Design the plate that joins a 0.5 kg servo motor to a linear actuator's body, in line with the drive screw. Measure from the motor's face, the centreline and the body's underside. The shaft axis is 35 mm up. The motor has a 30 mm pilot, 3 mm long, and four M4 screws on a 46 mm circle, at 45 degrees. The body's end, 58 mm wide, lies at 15 mm, with M3 threads 25 mm off centre, 4.5 and 23.5 mm up, and 3 mm dowels 4 mm proud, 25 mm off and 10 mm up. A cover starts at 4.4 mm; its underside is at 55 mm, its skirts are 50.8 mm apart inside and end at 41.5 mm, and its M3 screws are at 9 mm, 10 mm off centre. Peak motor torque is 0.95 N m. The body's M4 earth lead ends here, and a lead clamp needs an M3 thread in the plate's side. A tool plate passes at 59 mm. Yearly need: 1,200.

Alignment is the real task, as 0.95 N m hardly loads a 15 mm plate. I mill it from 6061-T6 bar and cut the 30 H7 pilot bore, the two dowel holes and the face toward the body in one set-up. The dowels then place the bore sideways and in height, and the M3 screws only clamp. The dowel holes are reamed to 3.02 mm for a slip fit, and are 5 mm deep for 4 mm of pin.

The bore goes right through, so the shaft reaches the coupling. A 4 mm lip keeps the full 58 mm width and ends 56 mm up, below the tool plate. Behind it the upper part narrows to a 44 mm core whose top, at 55 mm, carries the cover and two of its screws. The lower edge stays 0.3 mm above the underside, so the plate never lifts the body off its bed. The earth terminal is an M4 thread, 9 mm deep, in one side.

The part in CadQuery (millimetres):

```python
"""Motor plate."""

from math import cos, radians
import cadquery as cq

BODY_W = 58
AXIS_Z = 35
EDGE = 0.3  # broken edges
LEAD_IN = 0.5  # at the mouths of seats
CLEARANCE = {1.6: 1.8, 2.5: 2.9, 3: 3.4, 4: 4.5}  # ISO 273 medium
PITCH = {1.6: 0.35, 2.5: 0.45, 3: 0.5, 4: 0.7, 5: 0.8}
COUNTERBORE = {3: 6, 4: 7.5}
DOWEL_HOLE = 5
DOWEL_SLIP = 3.02
MOTOR_PLATE_T = 15
MOTOR_LIP = 4
PLATE_H = 56
PLATE_R = 1
LEDGE_Z = 41
CORE_W, CORE_TOP_W, CORE_DROP, CORE_R = 44, 37, 1, 3.2
PLATE_RELIEF = 0.3  # the lower edge stays clear of the machine's bed
END_HOLE_YS = (-25, 25)
END_SCREWS = [(y, z) for y in END_HOLE_YS for z in (4.5, 23.5)]
END_SCREW_SINK = 3.8
END_DOWELS = [(y, 10) for y in END_HOLE_YS]  # pressed into the body's end; they put the plate's bore on the screw's line
SIDE_HOLE_X, SIDE_HOLE_Z = 10, 38  # M3 in the motor plate's near side, for a lead clamp
SIDE_THREAD, TERMINAL_Z, TERMINAL_THREAD = 6, 32, 9  # the body's M4 earth terminal is in its far side
COVER_Z = 57
COVER_T = 2
COVER_SCREW_XS, COVER_SCREW_PITCH = (9, 490), 20
COVER_SCREWS = [(x, side * COVER_SCREW_PITCH / 2) for x in COVER_SCREW_XS for side in (-1, 1)]
CORE_Z = COVER_Z - COVER_T
PILOT_D = 30
MOTOR_PCD = 46
MOTOR_THREAD = 8
MOTOR_HOLE = MOTOR_PCD / 2 * cos(radians(45))
MOTOR_HOLES = [(y, z) for y in (-MOTOR_HOLE, MOTOR_HOLE) for z in (-MOTOR_HOLE, MOTOR_HOLE)]


def mirrored(half):
    """A closed outline from its right half."""
    return half + [(-u, v) for u, v in reversed(half)]


def facing(cutter, normal, points):
    """Copies of a cutter at places on a face, z pointing out of it."""
    places = [cq.Location(cq.Plane(origin=p, normal=normal)) for p in points]
    return cq.Compound.makeCompound([cutter.val().moved(place) for place in places])


def drill_depth(size, thread):
    """Full-diameter depth of the tap drill under a blind thread."""
    return thread + 2 * PITCH[size]


def tapped_hole(size, thread):
    """Cutter for a blind metric thread, with its tap drill below."""
    core, depth = (size - PITCH[size]) / 2, drill_depth(size, thread)
    outline = [(0, 0), (size / 2, 0), (size / 2, -thread), (core, -thread), (core, -depth), (0, -depth - 0.6 * core)]
    return cq.Workplane("XZ").polyline(outline).close().revolve(360, (0, 0), (0, 1))


def seat(d, depth, lead_in=LEAD_IN):
    """Cutter for a flat-bottomed seat with a lead-in."""
    outline = [(0, 0), (d / 2 + lead_in, 0), (d / 2, -lead_in), (d / 2, -depth), (0, -depth)]
    return cq.Workplane("XZ").polyline(outline).close().revolve(360, (0, 0), (0, 1))


def plate_rebate(thickness, lip):
    """What is cut from an end plate behind its lip, to let the cover over it."""
    root, out = (CORE_W / 2, LEDGE_Z), BODY_W / 2 + 10
    half = [(CORE_TOP_W / 2, CORE_Z), (CORE_W / 2, CORE_Z - CORE_DROP), root, (out, LEDGE_Z), (out, PLATE_H + 10)]
    return (
        cq.Workplane("YZ", origin=(lip, 0, 0))
        .polyline(mirrored(half))
        .close()
        .extrude(thickness)
        .edges("|X")
        .filter(lambda e: abs(abs(e.Center().y) - root[0]) + abs(e.Center().z - root[1]) < 1e-4)
        .fillet(CORE_R)
    )


def end_plate(thickness, lip):
    """The plate with its lip, its core and the holes for the body's dowels and screws; the motor's face lies at x = 0."""
    motor_face = cq.Workplane(cq.Plane(origin=(0, 0, 0), xDir=(0, -1, 0), normal=(-1, 0, 0)))
    return (
        cq.Workplane("YZ")
        .center(0, (PLATE_H + PLATE_RELIEF) / 2)
        .rect(BODY_W, PLATE_H - PLATE_RELIEF)
        .extrude(thickness)
        .edges("|X")
        .fillet(PLATE_R)
        .faces("<X")
        .edges()
        .chamfer(EDGE)
        .cut(plate_rebate(thickness, lip))
        .cut(facing(seat(DOWEL_SLIP, DOWEL_HOLE, EDGE), (1, 0, 0), [(thickness, y, z) for y, z in END_DOWELS]))
        .copyWorkplane(motor_face)
        .pushPoints([(-y, z) for y, z in END_SCREWS])
        .cboreHole(CLEARANCE[3], COUNTERBORE[3], END_SCREW_SINK)
    )


result = (
    end_plate(MOTOR_PLATE_T, MOTOR_LIP)
    # 30 H7, for the pilot of a 40 mm servo flange
    .cut(facing(seat(PILOT_D, MOTOR_PLATE_T), (-1, 0, 0), [(0, 0, AXIS_Z)]))
    .copyWorkplane(cq.Workplane("XY", origin=(0, 0, CORE_Z)))
    .pushPoints(COVER_SCREWS[:2])
    .hole(3, CORE_Z - AXIS_Z)
    .cut(facing(tapped_hole(4, MOTOR_THREAD), (-1, 0, 0), [(0, y, AXIS_Z + z) for y, z in MOTOR_HOLES]))
    .cut(facing(tapped_hole(3, SIDE_THREAD), (0, -1, 0), [(SIDE_HOLE_X, -BODY_W / 2, SIDE_HOLE_Z)]))
    .cut(facing(tapped_hole(4, TERMINAL_THREAD), (0, 1, 0), [(MOTOR_PLATE_T / 2, BODY_W / 2, TERMINAL_Z)]))
)
```
